An incubator's hot, humid chamber is a welded box of 1 mm stainless 304, 860 mm wide and 1,745 mm high, open at the front; design the piece that closes its front edges and leaves the doorway. From the middle of the box's bottom edge, plastic strips round the doorway have inner edges at x = ±395 mm and at heights of 73 and 1,604 mm, with holes for 4.2 mm screws at x = ±350 and ±386 (heights 57.5 and 1,619.5) and at x = ±410.5 (heights 82, 118, 1,559 and 1,595), and two duct posts stand against its back from x = ±394.5 to ±413.5, at heights of 138 to 1,538 mm. Duct panels 1,528 mm high go in through the doorway, water stands up to 35 mm high and can rise to 53 mm if the float valve sticks open, all surfaces meet condensation and 70% ethanol at up to 60 °C, and 400 are needed a year.

This piece is both a door frame and the front wall of a water tank. It is laser-cut from 1 mm stainless 304, the same metal and thickness as the box, so the TIG weld heats both edges alike. It is passivated after welding.

I cut it in one piece. Four separate strips would add a welded joint at each corner of the doorway, where condensate runs.

The opening is 790 × 1,531 mm, flush with the plastic strips. That leaves 3 mm in height for the 1,528 mm duct panels. Below it remains a sill 73 mm high, 38 mm above the standing water and 20 mm above the highest, with the float valve stuck.

Sixteen 3.2 mm holes let the 4.2 mm screws cut their own thread. The lowest holes begin at 57.5 − 1.6 = 55.9 mm, about 21 mm above the standing water and 3 mm above the highest, so neither reaches them. At the sides the frame is 35 mm wide, and the holes sit 15.5 mm from the opening.

The model, in FreeCAD:

```python
"""Liner front. The middle of the box's bottom edge is at x = 0, z = 125; the box's front edges are at y = 20, and y runs to the back."""

import FreeCAD as App
import Part
from FreeCAD import Vector

HANDS = (-1, 1)
PILOT = 3.2
LINER_T = 1
LINER_X = 430
LINER_Y = (20, 687)
LINER_Z = (125, 1870)
DOOR_W = 916
DOOR_Z = (135, 1792)
DOOR_H = DOOR_Z[1] - DOOR_Z[0]
JAMB_W = 63
STRIP = (10, 32)

# Screw line, measured inwards from the door's outline
SCREW_IN = (STRIP[1] + JAMB_W) / 2
SCREW_X = DOOR_W / 2 - SCREW_IN
SCREW_Z = DOOR_H / 2 - SCREW_IN
MIDDLE_Z = sum(DOOR_Z) / 2

JAMB_SCREWS = []
for side in HANDS:
    for s in HANDS:
        for a in (72, 108):
            # bottom and top members, then left and right
            JAMB_SCREWS.append((s * (DOOR_W / 2 - a), MIDDLE_Z + side * SCREW_Z))
            JAMB_SCREWS.append((side * SCREW_X, MIDDLE_Z + s * (DOOR_H / 2 - a)))


def strip(across, high, y, thick):
    """Upright plate from its x and z limits, with its front face at y."""
    return Part.makeBox(across[1] - across[0], thick, high[1] - high[0], Vector(across[0], y, high[0]))


front_y = LINER_Y[0] - LINER_T
opening_x = DOOR_W / 2 - JAMB_W

liner = strip((-LINER_X, LINER_X), LINER_Z, front_y, LINER_T)
opening = strip((-opening_x, opening_x), (DOOR_Z[0] + JAMB_W, DOOR_Z[1] - JAMB_W), front_y - 1, LINER_T + 2)
holes = [
    Part.makeCylinder(PILOT / 2, LINER_T + 2, Vector(x, front_y - 1, z), Vector(0, 1, 0))
    for x, z in JAMB_SCREWS
]

result = liner.cut([opening] + holes)
Part.show(result)
```
